- Sliding seal between a fixed tube and the top of a turning drum. Carriers fall and rise through it.
- Datum: the drum's painted top face. The tube, 160 outside and 153.6 inside, ends 7.7 above it.
- A soft foam ring, 160 outside and 6 high, is stuck to the tube's end. It should be squeezed to about 4.2.
- The drum's openings, 153.6 with a funnel to 158.6, pass underneath at 0.6 m/s, in both directions.
- Neighbouring tubes stand 187 apart.
- It wears, and must be changed from the side with tube and drum in place.
- Dry, some dust; 96 a year.

Changing it from the side shapes this ring. A closed collar could not get past the tube's end, so the collar is open at the back. The opening is 156 wide, 4 less than the tube, so the ring snaps on and stays.

On its way in, the lip must pass under the foam, which hangs free to 1.7 above the drum. Square upper edges at 3.5 would catch 1.8 of it and could tear it off or fold it into the carriers' way. So the lip's upper edge has a 2 mm bevel, both outside at the open back and round the bore. It starts at 1.5, just below the foam, which rides up on it. The outer 1.2 mm of the foam's width keeps the full squeeze.

The material is HDPE, which slides dry on the painted drum. It is turned from tube and the collar is then opened on the mill, which also bevels the lip's outer edge there. The lip under the foam is 3.5 thick, which leaves the foam its 4.2. The collar is 12 high in all and so holds the last 4.3 mm of the tube, with a bore of 160.3.

A funnel at the lower edge of the bore guides a rising carrier past a slight misalignment. A funnel of 2.5 mm, like the drum's, would cut into the lip's bevel, so this one has only 1. Tube and opening must therefore line up within 1, which is asked of their designers. The outer edge is bevelled so that it rides over the openings. At 182 across, neighbours stay 5 apart.

CAD program (CadQuery, mm):

```python
"""Mouth ring. Bevelled to ride over the chambers' mouths. Its collar is open toward -x, so it snaps on and off the drop tube sideways, under the sponge."""

import cadquery as cq

TUBE_D = 160  # line port: 160 mm pneumatic conveying tube
TUBE_WALL = 3.2
BORE = TUBE_D - 2 * TUBE_WALL
LEAD_IN = 0.5
FUNNEL = 1  # the drum's openings have 2.5; here the bevel above it leaves no more room
MOUTH_D, MOUTH_H, MOUTH_LIP, MOUTH_BORE = 182, 12, 3.5, TUBE_D + 0.3
MOUTH_GAP = TUBE_D - 4  # in the back of the ring's collar; about 30 N spring it over the tube
MOUTH_BEVEL = 2  # on the lip's upper edges: it starts at 1.5, below the free sponge at 1.7, which rides up on it


def turned(profile):
    return cq.Workplane("XZ").polyline(profile).close().revolve(360, (0, 0, 0), (0, 1, 0))


r0, r1, r2, c = BORE / 2, MOUTH_BORE / 2, MOUTH_D / 2, LEAD_IN
bevel_z = MOUTH_LIP - MOUTH_BEVEL

# The collar, opened at the back, and then the whole lip under it
collar = turned([(r1, bevel_z), (r2, bevel_z), (r2, MOUTH_H - 2 * c), (r2 - 2 * c, MOUTH_H), (r1 + c, MOUTH_H), (r1, MOUTH_H - c)])
gap = cq.Workplane("XY", origin=(-MOUTH_D, 0, 0)).box(MOUTH_D, MOUTH_GAP, 2 * MOUTH_H, centered=(False, True, False))
lip = turned([(r0, FUNNEL), (r0 + FUNNEL, 0), (r2 - 2 * c, 0), (r2, 2 * c), (r2, bevel_z), (r2 - MOUTH_BEVEL, MOUTH_LIP), (r0 + MOUTH_BEVEL, MOUTH_LIP), (r0, bevel_z)])

result = collar.cut(gap).union(lip)
```
